In a small drying oven, racks of slides hang from 3 mm round bars. The front wall carries one end of each bar; this part carries the other. Measure from the oven floor, the back wall and the inner face of the left side. The sides are 179 mm apart and 138 mm high. The bars' axes are 134 mm up, 40.5 and 138.5 mm from the left, and their tips stop 8.5 mm from the back wall. Each end loads the part with about 2.5 N. Warm air enters through slots in the back wall, 7 to 29 mm up, and must all go under a removable baffle whose top is 31 mm up and whose edge is 14.5 mm from that wall. Air reaches 65 °C and carries wax and xylene. Yearly quantity: 200.

Two jobs meet here: holding the bars and keeping the air low. One L-shaped strip of 1.52 mm 304 stainless does both, laser cut, folded once and welded between the oven's sides.

The upright web stands 13.5 mm from the back wall, 1 mm behind the baffle, and rises to the oven's rim. Two 90° vee notches in its top edge centre the 3 mm bars at the right height, and the tips reach 3.5 mm past it. The web stops 30 mm above the floor, so air can pass below it. From there the foot runs back to the wall, 1 mm above the slots, and leaves only a slit behind the baffle, 1.5 mm at its narrowest, as the fold's 3 mm outer radius curves away from the baffle's edge. Without the foot, hot air would rise straight up the back wall. The load is a few newtons, so the gauge is set by welding and handling.

The model, in build123d:

```python
"""Oven bar. x runs to the right, y to the rear, z up.

The oven's floor is at z = 84, the back wall at y = 510, the inner face of the left side at x = 109.52.
"""

from math import sqrt
from build123d import *

T = 1.52
BACK = 510
PITCH_X, PITCH_Y = 98, 120
COLS, ROWS = [150 + PITCH_X * i for i in range(7)], [84 + PITCH_Y * j for j in range(4)]
RIM = 222
BAR_Z = 218
BAR_D = 3
OVEN_X = (COLS[0] - 42, COLS[1] + 42)
OVEN_Y = (ROWS[3] - 54, ROWS[3] + 54)
BAFFLE_Z = 115
Y = Vector(0, 1, 0)
CUT = Mode.SUBTRACT


def strip(plane, points, length, t=T, radii=()):
    """Folded sheet on the left of a line of points. Inside radii are one thickness, unless radii gives the line's own."""
    left = [(b[0] - a[0]) * (c[1] - b[1]) > (b[1] - a[1]) * (c[0] - b[0]) for a, b, c in zip(points, points[1:], points[2:])]
    with BuildSketch(plane) as section:
        with BuildLine():
            FilletPolyline(*points, radius=[*radii, *[t + t * turn for turn in left[len(radii):]]])
            offset(amount=t, side=Side.LEFT)
        make_face()
    add(Solid.extrude(section.sketch.face(), plane.z_dir * length))


def bar_notch(x, y, z, length):
    """The vee in which a hanger's bar lies, with the bar's axis at z."""
    vee = Face(Wire.make_polygon([(0, 0, 0), (10, 0, 10), (-10, 0, 10)]))
    add(Pos(x, y - length / 2, z - BAR_D / sqrt(2)) * Solid.extrude(vee, Y * length), mode=CUT)


y = OVEN_Y[1] - T
with BuildPart() as p:
    strip(Plane.YZ.offset(OVEN_X[0] + T), [(y, RIM), (y, BAFFLE_Z - 1), (BACK, BAFFLE_Z - 1)], OVEN_X[1] - OVEN_X[0] - 2 * T)
    for x in COLS[:2]:
        bar_notch(x, y, BAR_Z, 10)

result = p.part
```
